- Holds a 0.67 kg servo motor in a robot arm and lets its toothed belt be tensioned.
- Datum: the motor's axis.
- Motor: 40 mm square, Ø30 pilot 2.5 mm high, two opposite M4 clearance holes on Ø46, on the diagonal. It is mounted at 0, 90 or 180°, to suit its plugs.
- Arm: four M4 threads at the corners of a 32 x 58 mm rectangle. The belt pulls along the 32 mm side, and 4 mm of adjustment is needed that way.
- Tightest place: a recess 55 x 71 mm and 5 mm deep, with corners of R5.5. The pulley runs 0.5 mm above it.
- Belt pull: up to about 100 N.
- The motor sheds heat through this part.
- Three per arm, 600 a year.

One plate serves all three places because it has four tapped M4 holes on Ø46: the motor's two screws find a pair at any quarter turn.

It is laser cut from 5 mm 5052 aluminium, which fills the recess flush under the pulley and gives the M4 threads seven turns. The metal stays bare, since paint would hinder the heat.

At 50 × 70 mm it has room to slide 4 mm in the recess. Four slots, 4.5 mm wide with 4 mm of travel, lie along the belt's pull. Friction holds the setting: four M4 screws at 2 N m clamp with 2.5 kN each, and 4 × 2500 × 0.15 = 1,500 N, against 100 N of pull. The centre hole is Ø30.3, so the pilot drops in and still centres the motor.

The model, in FreeCAD:

```python
"""Motor plate."""

import math

import FreeCAD as App
import Part
from FreeCAD import Vector

CLEAR = {3: 3.4, 4: 4.5, 5: 5.5}
MOTOR_PILOT_D = 30
MOTOR_PCD = 46
PLATE, PLATE_T, PLATE_R, PLATE_SLOTS, PLATE_TRAVEL = (50, 70), 5, 5, (32, 58), 4


def circle_of(pcd, count, start=0):
    """Points evenly spaced on a pitch circle."""
    return [at_angle(pcd, start + 360 * k / count) for k in range(count)]


def at_angle(pcd, angle):
    return (pcd / 2 * math.cos(math.radians(angle)), pcd / 2 * math.sin(math.radians(angle)))


def corners(size, x=0, y=0):
    """The four corners of a rectangle about x, y."""
    return [(x + i * size[0] / 2, y + j * size[1] / 2) for i, j in ((-1, -1), (1, -1), (1, 1), (-1, 1))]


def slot(x, y, travel, width):
    """Cutter for a slot along X, centred on x, y."""
    h, r, z = travel / 2, width / 2, -1
    a, b = Vector(x - h, y - r, z), Vector(x + h, y - r, z)
    c, d = Vector(x + h, y + r, z), Vector(x - h, y + r, z)
    wire = Part.Wire([
        Part.LineSegment(a, b).toShape(),
        Part.Arc(b, Vector(x + h + r, y, z), c).toShape(),
        Part.LineSegment(c, d).toShape(),
        Part.Arc(d, Vector(x - h - r, y, z), a).toShape(),
    ])
    return Part.Face(wire).extrude(Vector(0, 0, PLATE_T + 2))


plate = Part.makeBox(PLATE[0], PLATE[1], PLATE_T, Vector(-PLATE[0] / 2, -PLATE[1] / 2, 0))
upright = [e for e in plate.Edges if e.BoundBox.ZLength > PLATE_T / 2]
plate = plate.makeFillet(PLATE_R, upright)

cutters = [Part.makeCylinder(MOTOR_PILOT_D / 2 + 0.15, PLATE_T + 2, Vector(0, 0, -1))]
for x, y in circle_of(MOTOR_PCD, 4, 45):
    cutters.append(Part.makeCylinder(2, PLATE_T + 2, Vector(x, y, -1)))
for x, y in corners(PLATE_SLOTS):
    cutters.append(slot(x, y, PLATE_TRAVEL, CLEAR[4]))

result = plate.cut(cutters)
Part.show(result)
```
